Two of these hold the foot of an upright hydraulic lift cylinder on the steel deck of a pallet truck, one on each side of the cylinder's eye.

Requirements, from the axis of the foot pin:
- The deck's surface is 25 mm below, and its rear edge 18 mm behind.
- The eye is 40 mm wide, and needs about 1 mm of play on each side.
- A collar of 78 mm diameter on the cylinder overhangs the lugs, from 21 mm above the axis upward.
- The pin is 19.95 mm in diameter. An M5 screw through its flanged head, 14.5 mm ahead of the axis, locks it to one lug.
- The cylinder pushes down with up to 24.5 kN, shared by both lugs. It pulls only when the truck is hoisted, with about 2.5 kN.
- The lugs are fixed to the deck for good, and the pin must still slide in by hand afterwards.
- 600 a year.

In work the force presses the pin toward the deck, so the metal that counts is below the bore. I cut the lug from 15 mm S355 plate by laser and weld it down. Each takes 12.25 kN, which gives 12,250/(20 × 15) = 41 MPa under the pin.

Above the axis the lug stops at 17 mm, 4 mm short of the collar. That leaves almost 7 mm of steel over the bore for hoisting. Behind, it also ends at 17 mm, because the deck ends at 18 mm. The foot can only grow forward, so the front edge slopes out to 36 mm and gives 53 mm of weld length on each face.

The bore is 20.3 mm. The pair is welded on a dummy pin, and 0.35 mm of play absorbs what the weld still moves, so no reaming is needed under the collar's place. The lock screw's hole lies in the wide front part and is drilled and tapped.

The model, in CadQuery:

```python
"""Cylinder lug. Its bore has the play that welding on a dummy pin needs."""

import cadquery as cq

DECK_TOP = 255
TIP_BORE = 20.3
EYE_R = 20
LUG_R = 17
LUG_CORNER = 12
LOCK_D = 5
LOCK_R = 14.5
FOOT_PIN = (-85, 280)
RAM_LUG_T = 15


def corner(x, y):
    return cq.selectors.NearestToPointSelector((x, y, 0))


foot = DECK_TOP - FOOT_PIN[1]
lug = (
    cq.Workplane("XY")
    .polyline([(-36, foot), (LUG_R, foot), (LUG_R, LUG_R), (-EYE_R, LUG_R)])
    .close()
    .extrude(RAM_LUG_T / 2, both=True)
)
lug = lug.edges("|Z").edges(corner(LUG_R, LUG_R)).fillet(LUG_CORNER)
lug = lug.edges("|Z").edges(corner(-EYE_R, LUG_R)).fillet(15)

# The hole beside a pivot bore for the screw through the pin's head.
lock_hole = (-LOCK_R, 0)

result = (
    lug.faces(">Z")
    .workplane(origin=(0, 0, 0))
    .hole(TIP_BORE)
    .pushPoints([lock_hole])
    .hole(LOCK_D)
)
```
